The roll axis of a robot forearm is driven by a 9 mm HTD 5M belt from a 20-tooth motor pulley, and the wheel wanted here passes that drive on, 1.5 times slower, to the hollow input shaft of a reducer. Measured from the shaft's end face, which is Ø40 outside, stands 8 mm out of the reducer and has six M3 threads on a 35.5 mm circle, the belt's middle runs 3.75 mm away from the reducer, and a Ø29 cable tube, which turns only with the forearm, passes through the centre of everything. The motor pulley guides the belt only on the side away from the reducer. Torque reaches 3.7 N m at 3,840 rpm; 600 a year.

The ratio asks for 30 teeth. A key has no place on a thin hollow shaft with a tube inside it, so this pulley is screwed to the shaft's end face.

A recess of Ø40, 3.5 mm deep, centres it on the shaft. The bore is 30 mm, clear of the tube. Six M3 screws pass through the 11 mm that remain. At their circle 3.7 N m is 208 N, while screws tightened to about 2 kN each hold 1.8 kN by friction.

The metal is thin round the recess: the tooth grooves reach down to 21.1 mm radius and leave 1.1 mm there. With 28 teeth they would break through.

The one flange, Ø51.6, is on the reducer's side. The body is turned from 6061-T6, grooved on the mill and drilled.

The model, in CadQuery:

```python
"""Pulley 30. The flange's outer face is z = 0, and z points away from the reducer; the shaft's end face meets the recess's floor at z = 3.5."""

import math
import cadquery as cq


def polar(r, angle, centre=(0, 0)):
    return centre[0] + r * math.cos(math.radians(angle)), centre[1] + r * math.sin(math.radians(angle))


def moved(points, to=(0, 0), angle=0):
    """Spots or corners, turned about the origin and then shifted."""
    c, s = math.cos(math.radians(angle)), math.sin(math.radians(angle))
    return [(to[0] + u * c - v * s, to[1] + u * s + v * c, *rest) for u, v, *rest in points]


BELT_PITCH = 5
BELT_LINE = 0.57
GROOVE_R, GROOVE_DEPTH, GROOVE_FLARE, TIP_R = 1.6, 2.16, 6, 0.48  # the groove of ISO 13050 H5M: its flanks open by this angle, and run into the rim on this radius
PULLEY_W, PULLEY_FLANGE, PULLEY_RIM = 14.5, 1.7, 2.5  # 11.1 between the flanges of a pair
TEETH = 30
BORE = 30
RECESS = (40, 3.5)  # diameter, depth
CHAMFER = 0.3
BOLT_CIRCLE, BOLTS, CLEARANCE = 35.5, 6, 3.4

r = round(TEETH * BELT_PITCH / (2 * math.pi) - BELT_LINE, 2)


def outline():
    """Each groove is a hollow between two rounded tips."""
    bottom, tips, flare = r - GROOVE_DEPTH + GROOVE_R, r - TIP_R, math.radians(GROOVE_FLARE)
    half = GROOVE_FLARE + math.degrees(math.asin((GROOVE_R + TIP_R - bottom * math.sin(flare)) / tips))
    land, flank = 180 / TEETH, 90 - GROOVE_FLARE  # directions in which a tip's arc starts and ends
    middle = (land - flank) / 2
    groove = [
        [polar(TIP_R, a, polar(tips, -half)) for a in (-land, -middle, flank)],
        [polar(GROOVE_R, a, (bottom, 0)) for a in (flank - 180, 180, 180 - flank)],
        [polar(TIP_R, a, polar(tips, half)) for a in (-flank, middle, land)],
    ]
    return [moved(arc, angle=360 * k / TEETH) for k in range(TEETH) for arc in groove]


flange = cq.Workplane("XY").circle(r + PULLEY_RIM).extrude(PULLEY_FLANGE).edges().chamfer(CHAMFER)

arcs = outline()
rim = cq.Workplane("XY", origin=(0, 0, PULLEY_FLANGE)).moveTo(*arcs[-1][2])
for start, middle, end in arcs:
    rim = rim.lineTo(*start).threePointArc(middle, end)
rim = rim.close().extrude(PULLEY_W - PULLEY_FLANGE)

# the recess for the hollow shaft, and the bore
recess_r, recess_depth = RECESS[0] / 2, RECESS[1]
bore_r = BORE / 2
bore = (
    cq.Workplane("XZ")
    .polyline([
        (0, 0),
        (recess_r + CHAMFER, 0),
        (recess_r, CHAMFER),
        (recess_r, recess_depth),
        (bore_r + CHAMFER, recess_depth),
        (bore_r, recess_depth + CHAMFER),
        (bore_r, PULLEY_W - CHAMFER),
        (bore_r + CHAMFER, PULLEY_W),
        (0, PULLEY_W),
    ])
    .close()
    .revolve(360, (0, 0, 0), (0, 1, 0))
)

screws = (
    cq.Workplane("XY")
    .polarArray(BOLT_CIRCLE / 2, 0, 360, BOLTS)
    .circle(CLEARANCE / 2)
    .extrude(PULLEY_W)
)

result = flange.union(rim).cut(bore).cut(screws)
```
